Each of a robot base's three omni wheels needs a part that joins it to its gearbox shaft and lets it come off with a hex key, which makes 900 a year. All positions count from the gearbox's face: the 8 mm shaft ends at 22 mm and has a flat, 7 mm across, over its last 12 mm; screw heads beside it reach 4.9 mm; and the wheel's inner face must lie at 19.5 mm, with a 12 mm bore 16 mm deep, six 3.4 mm holes on a 21 mm circle, and M3 × 20 screws whose heads seat at 35.5 mm. Rollers sweep the space beyond 17 mm radius from 16 mm outward, and the drive stalls at 4 N·m in a dry room.

A sleeve, a flange and a spigot in one turned piece put the wheel true on the shaft. Free-cutting steel suits the small threads, and nickel plating keeps rust off.

The 8 mm bore is 16.5 mm deep and stops on the shaft's end, which sets the hub 5.5 mm from the gearbox's face without measuring. A 6 mm hole carries on through the spigot and lets the air out.

Two M4 set screws sit 7 mm from the inner end, so the first lands wholly on the flat. At 4 N·m the edge of its tip, 1.25 mm off centre, bears about 3.2 kN. Over 4 mm of thread that is some 79 MPa in shear.

The flange is 27 mm across, inside the rollers' sweep, and 4 mm thick, exactly what the M3 × 20 screws reach. The spigot, 11.8 × 15 mm, centres the wheel.

The part in CadQuery (millimetres):

```python
"""Hub. z = 0 is its inner end, 5.5 mm from the gearbox's face, and z runs outward."""

import cadquery as cq

EDGE = 0.3  # edge break and lead-in
WHEEL_BORE_D = 12
WHEEL_HOLE_CIRCLE_D = 21
WHEEL_SCREWS = 3
HUB_GAP = 5.5  # from the gearbox's face
HUB_D, HUB_L = 16, 10
HUB_FLANGE_D, HUB_FLANGE_T = 27, 4
HUB_SPIGOT_D, HUB_SPIGOT_L = WHEEL_BORE_D - 0.2, 15
HUB_VENT_D = 6
SET_SCREW_Z = 7
SET_SCREW_ANGLES = (0, 90)
HUB_CLOCK = 75  # from a wheel screw to the first set screw
SHAFT_D = 8
SHAFT_END_Z = 22
HUB_BORE_L = SHAFT_END_Z - HUB_GAP


def half_section(*points):
    """The sketch that a turned piece is revolved from, through (diameter, z) points."""
    return cq.Workplane("XZ").polyline([(d / 2, z) for d, z in points]).close()


flange_top = HUB_L + HUB_FLANGE_T
top = flange_top + HUB_SPIGOT_L
hub = half_section(
    (SHAFT_D + 2 * EDGE, 0), (HUB_D - 2 * EDGE, 0), (HUB_D, EDGE), (HUB_D, HUB_L),
    (HUB_FLANGE_D - 2 * EDGE, HUB_L), (HUB_FLANGE_D, HUB_L + EDGE), (HUB_FLANGE_D, flange_top - EDGE),
    (HUB_FLANGE_D - 2 * EDGE, flange_top), (HUB_SPIGOT_D, flange_top), (HUB_SPIGOT_D, top - EDGE),
    (HUB_SPIGOT_D - 2 * EDGE, top), (HUB_VENT_D, top), (HUB_VENT_D, HUB_BORE_L), (SHAFT_D, HUB_BORE_L), (SHAFT_D, EDGE),
).revolve(360, (0, 0, 0), (0, 1, 0))
hub = hub.cut(
    cq.Workplane("XY")
    .polarArray(WHEEL_HOLE_CIRCLE_D / 2, -HUB_CLOCK, 360, WHEEL_SCREWS)
    .circle(3 / 2)
    .extrude(top)
)
for angle in SET_SCREW_ANGLES:
    set_screw = cq.Workplane("YZ", origin=(0, 0, SET_SCREW_Z)).circle(4 / 2).extrude(HUB_D)
    hub = hub.cut(set_screw.rotate((0, 0, 0), (0, 0, 1), angle))

result = hub
```
